Four upright posts tie a walking toy's torso together and carry its legs; one shape must serve front and rear. Take the leg's pivot axis, which runs sideways, as datum. A 4.9 mm pivot pin enters there, with its 5.8 mm collar sunk 0.7 mm into the post's outer face. A fixed cross axle, 4.78 mm over its arms, runs fore and aft 8 mm above. Friction pins with 4.8 mm shanks, 4.98 mm bands that grip and 5.5 mm lips also run fore and aft, at 16, 32, 48 and 64 mm on front posts and at 16 and 64 mm on rear ones. On front posts those at 16 and 64 mm hold only the controller; the other two reach the torso's frames. Neighbours leave a column about 8.2 mm square. If a foot jams, the pivot can take 42 N fore and aft, and a 7.4 mm bush on the axle can press the post's face with 225 N the other way. 80,000 are needed a year for indoor use.

The hip pin lies at right angles to everything above it, so this is a beam with one hole turned sideways. I mould it in PA6 with 30% glass, parted at half thickness and gated at the upper end, so that the fibres run along the post and no weld line crosses it. Glass wears a mould, so the cores are of hardened steel. Two slides meet in the hip hole, and the mould halves core all the others.

Around the hip the post is 7.8 mm wide along the pivot pin, so the pin finds a full hole length and its collar seats; fore and aft it is 7.4 mm there. Above, it narrows to 7.4 mm sideways and is 7.8 mm fore and aft. The next hole, 8 mm up, is cross-shaped and stops the axle from turning. Seven round holes follow at 8 mm pitch, up to 64 mm. They include every position that front or rear needs, so one mould makes all four posts.

Pockets between the fore-and-aft holes keep the walls even. Counterbores 0.8 mm deep at both ends of each round hole let the pins go in from either side.

A jammed foot sets the material. On a rear post 225 × 8 − 42 × 16 = 1,128 N mm bends the section through the 16 mm hole, about 19 mm³, to 59 MPa. ABS yields near 45; PA6 with 30% glass is good for about 100 MPa.

A front post needs a tie at 16 mm as well. Held to the frames only from 32 mm up, it would take 225 × 24 − 42 × 32 = 4,056 N mm and about 210 MPa, which breaks either plastic. So I ask the torso's designer for one M4 × 55 mm screw on each side, through the controller's tray, both posts and all between them at 16 mm, in place of the pins there. With it the front post, too, sees 59 MPa.

The screw passes the 4.9 mm holes as they are. An 8 mm washer under its head and another under its lock nut span the 6 mm counterbores and stay within the column. Six layers at 8 mm pitch make 47.8 mm, the washers 1 mm and the nut 5 mm: 53.8 mm of the screw's 55. Each layer is 7.8 mm thick, so five gaps of 0.2 mm lie between them, and a front post could bend into these before the screw held it. A steel shim ring on the screw, 4 × 8 × 0.2 mm, fills each gap. The nut is run up until the stack is firm, and the shims keep it from squeezing the frames together.

The model, in CadQuery:

```python
"""Hip post, in the studless 8 mm building system. Nine holes up the torso: the hip's eye lies across the others, and the next one takes an axle.

The origin lies on the leg's pivot axis, which is y here; x points up the post, and z runs fore and aft.
Moulded in PA6 with 30% glass: ABS would yield when a foot jams.
"""

import math
import cadquery as cq

PITCH = 8
GAP = 0.2  # between neighbours on the grid
THICK = PITCH - GAP  # a beam, along its holes
WIDE = 7.4  # a beam, across its holes
HOLE, HOLE_LAND = 4.9, 0.3  # pin hole of the system; a friction pin grips its parallel land
COUNTERBORE, COUNTERBORE_DEPTH = 6, 0.8  # 6.2 in the system, which leaves too thin a rim
DRAFT = 0.6
SLOPE = math.tan(math.radians(DRAFT))
POCKET, POCKET_DEPTH, POCKET_RING = 5.2, 2.9, 7.1  # coring between two holes
CROSS, CROSS_FREE = 4.74, 4.9  # cross hole: one pair of slots grips the axle's tips and the other is free, so the wall springs oval
CROSS_ARM, CROSS_LAND, CROSS_LEAD = 1.88, 1, 0.35


def pin_hole(bore=HOLE):
    """Through a beam along z, with a counterbore at each end."""
    floor = THICK / 2 - COUNTERBORE_DEPTH
    return (
        cq.Workplane("XZ")
        .polyline([
            (0, 0),
            (bore / 2, 0),
            (bore / 2, HOLE_LAND / 2),
            (bore / 2 + (floor - HOLE_LAND / 2) * SLOPE, floor),
            (COUNTERBORE / 2, floor),
            (COUNTERBORE / 2 + (PITCH / 2 - floor) * SLOPE, PITCH / 2),
            (0, PITCH / 2),
        ])
        .close()
        .revolve(360, (0, 0), (0, 1))
        .mirror("XY", union=True)
    )


def cross_slots(across, length):
    """One pair of slots along z, with a lead-in at both mouths; their tips lie on y and are parallel over a land in the middle."""
    flank, end = CROSS_ARM / 2 + (length / 2 - CROSS_LEAD) * SLOPE, (length + GAP) / 2
    mouth = flank + CROSS_LEAD + GAP / 2
    tips = (
        cq.Workplane("XZ")
        .polyline([
            (0, 0),
            (across / 2, 0),
            (across / 2, CROSS_LAND / 2),
            (across / 2 + (end - CROSS_LAND / 2) * SLOPE, end),
            (0, end),
        ])
        .close()
        .revolve(360, (0, 0), (0, 1))
    )
    return (
        cq.Workplane("XZ")
        .polyline([
            (-CROSS_ARM / 2, 0),
            (CROSS_ARM / 2, 0),
            (flank, length / 2 - CROSS_LEAD),
            (mouth, end),
            (-mouth, end),
            (-flank, length / 2 - CROSS_LEAD),
        ])
        .close()
        .extrude(PITCH / 2, both=True)
        .intersect(tips)
        .mirror("XY", union=True)
    )


def cross_hole(length=THICK):
    """For an axle along z, about its middle."""
    free = cross_slots(CROSS_FREE, length).rotate((0, 0, 0), (0, 0, 1), 90)
    return cross_slots(CROSS, length).union(free)


def pocket():
    """The coring between two holes that lie along x, in both faces."""
    face = cq.Workplane("XY", origin=(0, 0, -THICK / 2))
    rings = face.rarray(PITCH, 1, 2, 1).circle(POCKET_RING / 2).extrude(POCKET_DEPTH, taper=-DRAFT)
    return (
        face.rect(PITCH, POCKET)
        .extrude(POCKET_DEPTH, taper=DRAFT)
        .cut(rings)
        .mirror("XY", union=True)
    )


def round_end(width):
    """Cuts an end that points along x round about y."""
    beam = (
        cq.Workplane("XZ")
        .center(-PITCH / 2, 0)
        .slot2D(PITCH + WIDE, WIDE)
        .extrude(width / 2, both=True)
    )
    return (
        cq.Workplane("XZ")
        .center(PITCH / 8, 0)
        .rect(PITCH, 2 * PITCH)
        .extrude(width / 2, both=True)
        .cut(beam)
    )


hip = cq.Workplane("XY").rect(THICK, THICK).extrude(THICK / 2, taper=DRAFT)
post = (
    cq.Workplane("XY")
    .center(4 * PITCH, 0)
    .slot2D(8 * PITCH + WIDE, WIDE)
    .extrude(THICK / 2, taper=DRAFT)
    .union(hip)
    .mirror("XY", union=True)
)
post = post.cut(round_end(PITCH).rotate((0, 0, 0), (0, 0, 1), 180))

pin = pin_hole()
post = post.cut(pin.rotate((0, 0, 0), (1, 0, 0), 90))
post = post.cut(cross_hole().translate((PITCH, 0, 0)))
for k in range(2, 9):  # an M4 screw through the first ties the posts together; the others are for pins
    post = post.cut(pin.translate((k * PITCH, 0, 0)))

core = pocket()
for k in range(1, 8):
    post = post.cut(core.translate(((k + 0.5) * PITCH, 0, 0)))

result = post
```
